A litter box needs the body of a pull-out step that takes a 13 kg cat (130 N) 150 mm in front of its stowed place, 30,000 a year. From the dome's centre, the floor is 290 down and the front shell ends 129 down; the base's front is 330 wide, 150 forward, with shoulders 88 forward, and has two tunnels from 278.5 to 255 down, from 86.1 to 120.3 off the middle on the left and 85.6 to 120.8 on the right. A locking bar pivots on 5 mm pins 205 forward and 265.5 down, its arms running back along ±105 to 93 rearward, lifted by a coil spring 166 forward and dropping 1° to unlock; a tread, whose plate lies 130 to 133 down, stands on two screwed legs at ±124, 205 forward, ending 262.8 down; rubber pads 5 mm thick stick to the step's underside; an oval release button sits 174.5 down in front; and a roller 78 forward must be pushed to 86.5 left of the middle when the step is out, and freed at 90.

Pulled out, the step is a cantilever until a cat's weight bends it down onto its rubber pads, and it also has to look like part of the shell. One ABS moulding, open at the top for the tread, does both. Its walls are 3.5 mm thick, and 3 mm round the handhold and against the base.

Its rim is 129.5 down, 0.5 under the front shell and 160 above the floor. The underside is 282 down, which leaves 8 mm: 5 for the rubber pads and 3 clear of the floor, so that the empty step slides freely.

Two rails, 30 wide and 23.1 high, run in the tunnels with 0.4 mm of height to spare. They reach 100 rearward, so at full travel 100 mm is still inside the base. Each is a channel open at the top, 2.5 mm thick, in which the locking bar's arms lie.

A cam 3.6 high at the rail's nose pushes the roller to 86.5; the plain flank at 90 frees it.

Posts at ±124 take the tread's legs and screws, and saddles beside them hold the bar's pins. A recess at the foot of the front is the handhold.

CAD program (CadQuery, mm):

```python
"""Step."""

import math
import cadquery as cq

FAR = 400  # beyond every piece
DRAFT = 0.6
WALL = 3.5  # outer shells, base and step
DOME_R = 300
CLEAR = {2.2: 2.5, 2.9: 3.3, 3.5: 3.9}
FLOOR_Z = -282
FLOOR_TOP = FLOOR_Z + WALL
BASE_SHOULDER = -88
TONGUE_HALF = 165
TONGUE_Y = -150
RAIL_X, RAIL_W, RAIL_END, RAIL_TOP, RAIL_WALL = 105, 30, 100, -255.3, 2.5
RAIL_CAM, RAIL_CAM_AT = 3.6, 28  # height of the cam on a rail, and how far from the end the switch meets it
STEP_PLAN = [(282, 9.5, 23.5, 8), (221.5, 3.5, 38, 6.5), (45, 0, 8, 12)]
STEP_TOP = -129.5
STEP_ROWS = 16
RECESS_ROOF, RECESS_BACK, RECESS_W, RECESS_CORNER = -223, 260, (95, 114), 7
SLOT_X, SLOT_L, SLOT_DEEP = 187, 12, 1.5
OVAL_Z = -174.5
OVAL_SCREW_PITCH = 18
TREAD_TOP = -130
TREAD_T = 3
LEG_X = 124
LEG_TIP = -262.8
CATCH_Y, CATCH_Z, CATCH_T, CATCH_SWING, TRUNNION_D = -205, -265.5, 3, 1, 5
CATCH_SPRING_Y = -166
HOOK_Y = 88


def sin(a):
    return math.sin(math.radians(a))


def cos(a):
    return math.cos(math.radians(a))


def tan(a):
    return math.tan(math.radians(a))


def paired(places):
    return [(s * x, y) for s in (1, -1) for x, y in places]


def tapered(points, root, tip, draft=DRAFT):
    """A flat outline drawn from height root to height tip, narrowing on the way."""
    if tip > root:
        return cq.Workplane(origin=(0, 0, root)).polyline(points).close().extrude(tip - root, taper=draft)
    # downwards, the inner corners stay sharp
    outline = cq.Wire.makePolygon([cq.Vector(x, y, root) for x, y in points], close=True)
    end = outline.offset2D((tip - root) * tan(draft), "intersection")[0].translate(cq.Vector(0, 0, tip - root))
    return cq.Workplane(obj=cq.Solid.makeLoft([outline, end], True))


def wedge(x0, x1, y0, y1, root, tip, draft=DRAFT):
    """A drafted block with these sizes at its tip."""
    g = abs(tip - root) * tan(draft)
    return tapered([(x0 - g, y0 - g), (x1 + g, y0 - g), (x1 + g, y1 + g), (x0 - g, y1 + g)], root, tip, draft)


def cone(place, root, tip, d, draft=DRAFT):
    """A round post, d across at its tip."""
    high = abs(tip - root)
    base, way = cq.Vector(*place, root), cq.Vector(0, 0, tip - root)
    if draft:
        return cq.Solid.makeCone(d / 2 + high * tan(draft), d / 2, high, base, way)
    return cq.Solid.makeCylinder(d / 2, high, base, way)


def posts(places, root, tip, d, draft=DRAFT):
    return cq.Compound.makeCompound([cone(p, root, tip, d, draft) for p in places])


def step_outline(z, front, half, corner, back=-70):
    x = half - corner
    y, k = -math.sqrt((front - corner) ** 2 - x**2), front / (front - corner)
    bend = (math.degrees(math.atan2(y, x))) / 2
    return (
        cq.Workplane(origin=(0, 0, z))
        .moveTo(-x * k, y * k)
        .threePointArc((0, -front), (x * k, y * k))
        .threePointArc((x + corner * cos(bend), y + corner * sin(bend)), (half, y))
        .lineTo(half, back)
        .lineTo(-half, back)
        .lineTo(-half, y)
        .threePointArc((-x - corner * cos(bend), y + corner * sin(bend)), (-x * k, y * k))
        .close()
        .val()
    )


def step_form(inset=0.0):
    """The step's outer form, or the form that lies inset within it."""
    high = STEP_TOP - FLOOR_Z
    rows = []
    for k in range(STEP_ROWS + 1):
        z = STEP_TOP + inset - high * k / STEP_ROWS
        t = (STEP_TOP - z) / high
        late = max(t, 0)
        size = [top - taper * t - tuck * late**power for top, taper, tuck, power in STEP_PLAN]
        slope = [(taper + tuck * power * late ** (power - 1)) / high for _, taper, tuck, power in STEP_PLAN]
        rows.append(step_outline(z, size[0] - inset * math.hypot(1, slope[0]), size[1] - inset * math.hypot(1, slope[1]), size[2] - inset, -70 + inset))
    return cq.Workplane(obj=cq.Solid.makeLoft(rows))


def base_room(grow=0.0):
    """The room that the step leaves for the base's front."""
    half, tongue, shoulder = TONGUE_HALF + 1 + grow, TONGUE_Y - 0.4 - grow, BASE_SHOULDER - 1.5 - grow
    return tapered([(-half, tongue), (half, tongue), (half, shoulder), (250, shoulder), (250, 0), (-250, 0), (-250, shoulder), (-half, shoulder)], FLOOR_Z - 1, RAIL_TOP)


def step_rear():
    """What lies behind the slanting rear edges of the step's sides."""
    outline = [(BASE_SHOULDER - 3, RAIL_TOP), (FAR, RAIL_TOP), (FAR, 0), (BASE_SHOULDER - 35, 0)]
    return cq.Workplane("YZ").polyline(outline).close().extrude(FAR, both=True)


def grip_recess(grow=0.0):
    plans = []
    for z, wide, back in ((RECESS_ROOF + grow, RECESS_W[0], RECESS_BACK + 0.8), (FLOOR_Z - 4, RECESS_W[1], RECESS_BACK - 0.4)):
        plan = (
            cq.Sketch()
            .push([(0, -back - 15)])
            .rect(wide + 2 * grow, 70)
            .reset()
            .circle(back - grow, mode="s")
            .reset()
            .vertices()
            .fillet(RECESS_CORNER + 1 + grow)
            .reset()
        )
        plans.append(plan.moved(cq.Location(cq.Vector(0, 0, z))))
    return cq.Workplane().placeSketch(*plans).loft(ruled=True).faces(">Z").edges().fillet(RECESS_CORNER + grow)


def oval_hole(reach):
    g = (reach - 274) * 2 * tan(1)
    return (
        cq.Workplane("XZ", origin=(0, -reach, OVAL_Z + 0.7))
        .slot2D(OVAL_SCREW_PITCH + 10 + g, 10 + g)
        .workplane(offset=274 - reach)
        .slot2D(OVAL_SCREW_PITCH + 10, 10)
        .loft(ruled=True)
    )


def rails(inset=0.0):
    """The rails, or their channels; the cam at a rail's nose presses a switch when the step is out."""
    half, start, end = RAIL_W / 2 - inset, TONGUE_Y - 2 - 2 * inset, RAIL_END - inset
    peak, flat = RAIL_END - RAIL_CAM_AT, 3 - inset / 4
    outline = [(-half, start), (half, start), (half, end - 4), (half - 3, end), (0.5 - half, end - inset / 8), (-half - RAIL_CAM, RAIL_END - 6 - inset / 4), (-half - RAIL_CAM, peak - flat), (-half, peak - flat - 6)]
    rail = tapered([(RAIL_X + x, y) for x, y in outline], RAIL_TOP, FLOOR_TOP + 0.1 + inset)
    return rail.mirror("YZ", union=True)


cavity = step_form(WALL).cut(grip_recess(WALL - 0.5)).cut(base_room(3))
for a in (-38, -17, 17, 38):  # ledges for the tread
    ledge = wedge(-0.9, 0.9, -DOME_R, -272.5, RECESS_ROOF - 20, TREAD_TOP - TREAD_T)
    cavity = cavity.cut(ledge.rotate((0, 0, 0), (0, 0, 1), a))

step = step_form().cut(cavity)
step = step.cut(grip_recess()).cut(base_room()).cut(step_rear()).cut(oval_hole(290))
for s in (1, -1):
    step = step.cut(wedge(s * SLOT_X - SLOT_L / 2, s * SLOT_X + SLOT_L / 2, -240, -180, STEP_TOP + 1, STEP_TOP - SLOT_DEEP))
step = step.union(rails()).cut(rails(RAIL_WALL))

legs = paired([(LEG_X, CATCH_Y)])
step = (
    step.union(posts(legs, FLOOR_TOP, LEG_TIP, 12))
    .cut(posts(legs, FLOOR_Z, LEG_TIP - 2.7, 7.4))
    .cut(posts(legs, FLOOR_Z, LEG_TIP, CLEAR[3.5], draft=0))
)

half = TRUNNION_D / 2 + 0.15
for s in (1, -1):  # saddles of the catch, which the tread's legs close
    x0, x1 = sorted((s * (LEG_X - 11.5), s * (LEG_X - 9)))
    step = step.union(wedge(x0, x1, CATCH_Y - 6, CATCH_Y + 6, FLOOR_TOP, LEG_TIP))
    step = step.cut(wedge(x0 - 1, x1 + 1, CATCH_Y - half, CATCH_Y + half, LEG_TIP, CATCH_Z - half))

step = step.union(posts([(0, CATCH_SPRING_Y)], FLOOR_TOP, FLOOR_TOP + 4, 3.6))
step = step.union(posts(paired([(RAIL_X, HOOK_Y)]), FLOOR_TOP + 1, CATCH_Z - CATCH_T - (HOOK_Y + 2 - CATCH_Y) * sin(CATCH_SWING), 3))  # the catch's stops

result = step
```
